A pallet shuttle lifts wooden pallets on a long painted steel beam. This part is the wearing surface between beam and pallet.

- The beam is 180 mm wide. From its middle, the top is flat for 572 mm each way, then bends down 30 degrees over an 8 mm radius.
- Each slope has two 4.9 mm holes at x = ±66, 13 mm down from the theoretical corner. They take 4.8 mm blind rivets with 14 mm flanges.
- Two sensors look up through the beam at (6, -516) and (-6, 516), measured from its middle. Each needs a clear view 7 mm wide.
- Load: 7.4 kN down, and 1 kN along the beam when the vehicle accelerates.
- Lowered, the bare beam passes 21 mm under stored pallets, and 15 mm must stay free.
- Dry store, with wood splinters and grit.
- 300 a year.

Pallets would soon scrape paint off, so I use bare 304 stainless. A 1.5 mm sheet leaves 19.5 mm of the air. The beam backs it almost everywhere, so it needs no stiffness of its own.

Square 8 mm holes at 12 mm pitch, 14 across and 99 along, give edges that grip wood. A turret punch makes them with standard tools; 300 a year wouldn't pay for a die. The pattern is centred so that one hole falls over each sensor.

Both ends fold down the slopes through the second row of holes, where only the 4 mm webs have to bend. At the front, two 4.9 mm round holes replace squares and locate the sheet. At the rear the fixings pass through ordinary square holes. A 4.8 mm rivet has 1.6 mm of play each way there, so the length between the ends needn't match the beam's exactly.

CAD program (build123d, mm):

```python
"""Tread. The front rivets locate it. At the rear their large flanges clamp it over square holes, with 1.6 of play each way."""

import math
from build123d import *
from build123d.topology import SkipClean

LENGTH = 1357  # of the beam, over both slopes
TREAD_RIVET_HOLE = 4.9
BEAM_TOP = 244
BEAM_R = 8
NOSE_DROP = 60
SLOPE = 30
NOSE_RUN = NOSE_DROP / math.tan(math.radians(SLOPE))
BROW_Z = BEAM_TOP - NOSE_DROP
SLOPE_FRAME = Pos(0, 0, BROW_Z) * Rot(SLOPE, 0, 0)  # y up the slope, z out of it
TREAD_T, MESH, MESH_HOLE, MESH_COLUMNS, MESH_ROWS = 1.5, 12, 8, 14, 99  # perforation Qg 8-12
MESH_X = [(k - (MESH_COLUMNS - 1) / 2) * MESH for k in range(MESH_COLUMNS)]
TREAD_W, TREAD_FLAT_L = (n * MESH + MESH - MESH_HOLE for n in (MESH_COLUMNS, MESH_ROWS))
TREAD_FIELD = 5  # rows of holes in one field of the pattern
TREAD_TANGENT = BEAM_R * math.tan(math.radians(SLOPE / 2))
TREAD_TOP_L = LENGTH - 2 * (NOSE_RUN + TREAD_TANGENT)
TREAD_LIP = (TREAD_FLAT_L - TREAD_TOP_L) / 2 - math.radians(SLOPE) * (BEAM_R + TREAD_T / 2)
TREAD_EDGE = NOSE_DROP / math.sin(math.radians(SLOPE)) - TREAD_TANGENT - TREAD_LIP
TREAD_RIVETS = [(MESH_X[k], TREAD_EDGE + MESH - MESH_HOLE / 2) for k in (1, -2)]


def outline(*corners):
    """A sketch through corners (x, y) or (x, y, radius)."""
    with BuildSketch() as sketch:
        Polygon(*[c[:2] for c in corners], align=None)
        for corner in corners:
            if len(corner) > 2:
                fillet(sketch.vertices().sort_by_distance(corner[:2])[0], corner[2])
    return sketch.sketch


def folded(path, t, r):
    """Section of a sheet that lies t thick to the left of path, with bends of inner radius r."""
    points = [Vector(p) for p in path]
    lefts = [(b - a).normalized().rotate(Axis.Z, 90) for a, b in zip(points, points[1:])]
    near, far = [tuple(points[0])[:2]], [tuple(points[0] + lefts[0] * t)[:2]]
    for point, a, b in zip(points[1:], lefts, lefts[1:]):
        inner, outer = (r, r + t) if a.cross(b).Z > 0 else (r + t, r)
        near.append((*tuple(point)[:2], outer))
        far.append((*tuple(point + (a + b) * (t / (1 + a.dot(b))))[:2], inner))
    return outline(*near, tuple(points[-1])[:2], tuple(points[-1] + lefts[-1] * t)[:2], *far[::-1])


def tread_lip(round_holes):
    """Bent down over one of the beam's slopes through the second row of holes."""
    inner, lip_frame = (MESH_ROWS - 4) * MESH / 2, Pos(0, -LENGTH / 2, -BEAM_TOP) * SLOPE_FRAME
    on_lip = lambda up, out: tuple((lip_frame * Pos(0, up, out)).position)[1:]
    bend_row, web = (MESH_ROWS - 3) * MESH / 2 - MESH_HOLE / 2, MESH - MESH_HOLE
    with BuildPart() as lip:
        with BuildSketch(Plane.YZ):
            add(folded([on_lip(TREAD_EDGE, 0), (NOSE_RUN - LENGTH / 2, 0), (-inner, 0)], TREAD_T, BEAM_R))
        extrude(amount=TREAD_W / 2, both=True)
        with BuildSketch(*[Plane.YZ.offset(x - MESH_HOLE / 2) for x in MESH_X]):
            Polygon(on_lip(TREAD_EDGE + MESH + web, -1), (-bend_row, -2), (-bend_row, 4), on_lip(TREAD_EDGE + MESH + web, 4), align=None)
        extrude(amount=MESH_HOLE, mode=Mode.SUBTRACT)
        with BuildSketch(Plane(lip_frame).offset(-1)):
            for hole in [(x, TREAD_RIVETS[0][1]) for x in MESH_X]:
                with Locations(hole):
                    if hole in round_holes:
                        Circle(TREAD_RIVET_HOLE / 2)
                    else:
                        Rectangle(MESH_HOLE, MESH_HOLE)
        extrude(amount=TREAD_T + 2, mode=Mode.SUBTRACT)
    return lip.part


lips = [tread_lip(TREAD_RIVETS), Rot(0, 0, 180) * tread_lip([])]
with BuildPart(mode=Mode.PRIVATE) as field:
    with BuildSketch():
        Rectangle(TREAD_W, TREAD_FIELD * MESH)
        with GridLocations(MESH, MESH, MESH_COLUMNS, TREAD_FIELD):
            Rectangle(MESH_HOLE, MESH_HOLE, mode=Mode.SUBTRACT)
    extrude(amount=TREAD_T)
fields = [place * field.part for place in GridLocations(0, TREAD_FIELD * MESH, 1, (MESH_ROWS - 4) // TREAD_FIELD)]
with SkipClean(), BuildPart() as tread:
    add([*fields, *lips], clean=False)

result = tread.part
```
